We need a clamp that holds a small hobby servo against a flat mounting plate. Three of them go into each desk robot arm, so 6,000 a year.

Measure from the middle of the servo's body, which is 23 × 12 mm. The ears reach 32.2 mm end to end, are 12 mm wide and 2.5 mm thick, and lie on the mounting plate. The clamp goes on from the back of the body and presses the ears. It must pass a flat lead, 3.6 × 1.2 mm, that leaves the middle of one 12 mm end face.

Two M3 screws go through the clamp into the mounting plate, 9.25 mm to either side of the middle, each inside a 6 mm spacer 2.4 mm high. Pupils will tighten them as hard as they can.

One of the three sits between four 3 mm posts on a 44 mm square. Indoor use.

The clamp has to survive overtightening. The spacers are 0.1 mm lower than the ears, so the collar can bend only that far before it bottoms.

A flat ring does the job: 3 mm acrylic, laser-cut, 36.5 × 25 mm with 11.5 mm corners, which passes between the posts with their 41 mm of clear space. The window is 23.3 × 12.4 mm, an easy fit over the body. The ends reach 18.25 mm from the middle, past the ears' ends at 16.1 mm.

Bent 0.1 mm over about 28 mm between the ears, the long sides see 6 × 3,000 × 3 × 0.1 / 28² = 7 MPa. At the 3.3 mm screw holes only about half of each 6.3 mm side is left, so about 14 MPa there, which acrylic bears.

A notch 5 mm wide and 2 mm deep in one end of the window lets the lead through.

CAD program (CadQuery, mm):

```python
"""Servo collar."""

import cadquery as cq

T = 3  # black acrylic with its brown masking left on
RUN_D = 3.3  # an M3 screw turns freely
SERVO_L, SERVO_W = 23, 12
SERVO_MID = -5.5  # middle of the case, from the output
WINDOW_L, WINDOW_W = SERVO_L + 0.3, SERVO_W + 0.4
NOTCH_L, NOTCH_W = 2, 5  # lets the lead through a collar
COLLAR_L, COLLAR_W, COLLAR_R, COLLAR_SCREW = 36.5, 25, 11.5, 9.25


def servo_opening(screw_d):
    """Window for the case, and the two holes of the collar screws; the origin is the servo's output."""
    return (
        cq.Workplane("XY", origin=(SERVO_MID, 0, 0))
        .rect(WINDOW_L, WINDOW_W)
        .pushPoints([(0, -COLLAR_SCREW), (0, COLLAR_SCREW)])
        .circle(screw_d / 2)
        .extrude(T)
    )


notch = (
    cq.Workplane("XY", origin=(SERVO_MID + WINDOW_L / 2, 0, 0))
    .rect(2 * NOTCH_L, NOTCH_W)
    .extrude(T)
)

collar = (
    cq.Workplane("XY", origin=(SERVO_MID, 0, 0))
    .rect(COLLAR_L, COLLAR_W)
    .extrude(T)
    .edges("|Z")
    .fillet(COLLAR_R)
    .cut(servo_opening(RUN_D))
    .cut(notch)
)

result = collar
```
